This housing joins a frameless motor to the reducer of a mower's wheel drive. All distances run from the reducer's face along the shaft.

The reducer has a 40 mm recess, 2.2 mm deep, and four M5 threads on a 95 mm circle. A 6002 bearing (32 mm outside, 9 mm wide) sits from 2 to 11 mm; it must be free to slide, with a wave washer pressing it from the reducer's side that needs 1.2 mm. The 85 mm stator lies from 19 to 32 mm, its windings from 13.5 to 37.5 mm. The rotor runs inside it with an air gap of 0.6 mm. An end shield closes the housing at 48 mm with an 85 mm pilot, 4 mm long. Motor leads leave sideways: a 7 mm cable, and a 3 mm one for the Hall sensors.

Torque peaks at 3.8 N m. There is room for 120 mm across. 400 a year.

The 0.6 mm air gap decides the design: stator and bearing must share one axis. I turn the housing from an aluminium slug with both seats open to the same end, so they are cut in one set-up. Aluminium also carries heat away from the stator.

The stator bore is 85.04 mm and ends at a shoulder 19 mm from the reducer, where the stator is glued. The same bore takes the end shield's pilot. The bearing seat is 32.02 mm, a sliding fit, and runs 1.2 mm past the bearing for the wave washer. A 39.96 mm spigot, 2 mm long, centres the housing in the reducer's recess.

The outside is 104 mm. Four 5.5 mm holes run the whole length on the 95 mm circle, so one set of long screws clamps shield, housing and reducer. About 2 mm of wall remains on each side of them, which is enough for holes that only guide screws. One 11 mm radial hole, 38 mm from the reducer, lets the leads out beside the windings. A 10 mm hole would be too tight: the 7 mm and 3 mm cables would fill it with no play, and at 40 mm from the reducer the end shield's pilot would cover 1 mm of its edge. The 11 mm hole leaves the cables 1 mm of play and spans 32.5 to 43.5 mm, between the stator and the pilot. The windings reach 5 mm across it, so the cables' sheaths end in the 9.5 mm wall and only their cores go on inside.

The model, in CadQuery:

```python
"""Motor housing. The shaft's axis is z; the reducer's face lies at z = 153, and the brief's distances run from it toward lower z."""

import math
import cadquery as cq


def outline(*corners):
    """A closed outline from corners (r, z) or (r, z, chamfer)."""
    points = []
    for before, corner, after in zip(corners[-1:] + corners[:-1], corners, corners[1:] + corners[:1]):
        if len(corner) == 2:
            points.append(corner)
        else:
            for other in (before, after):
                f = corner[2] / math.dist(corner[:2], other[:2])
                points.append(tuple(round(c + (o - c) * f, 3) for c, o in zip(corner[:2], other[:2])))
    return points


def turned(corners):
    """The solid of an outline (r, z) about z."""
    return cq.Workplane("XZ").polyline(corners).close().revolve(360, (0, 0, 0), (0, 1, 0))


H7 = 0.01
PRELOAD_GAP = 1.2  # between a motor's floating bearing and its shoulder
MOTOR_D = 104
MOTOR_PCD = 95
MOTOR_Z = 105
STACK_Z = 121
GEARBOX_Z = 153
MOTOR_HOUSING = outline((42.52, MOTOR_Z, 0.5), (MOTOR_D / 2, MOTOR_Z, 0.5), (MOTOR_D / 2, GEARBOX_Z, 0.5), (19.98, GEARBOX_Z), (19.98, GEARBOX_Z + 2, 0.5), (13, GEARBOX_Z + 2),
                        (13, 151 + PRELOAD_GAP), (16 + H7, 151 + PRELOAD_GAP), (16 + H7, 142, 0.5), (41, 142), (41, STACK_Z + 13), (42.52, STACK_Z + 13))

screws = (
    cq.Workplane("XY", origin=(0, 0, MOTOR_Z))
    .polarArray(MOTOR_PCD / 2, 45, 360, 4)
    .circle(5.5 / 2)
    .extrude(GEARBOX_Z - MOTOR_Z)
)
leads = cq.Workplane("XZ", origin=(0, 38, 115)).circle(11 / 2).extrude(-20)  # for the leads, between the stator and the end shield's pilot

result = turned(MOTOR_HOUSING).cut(screws).cut(leads)
```
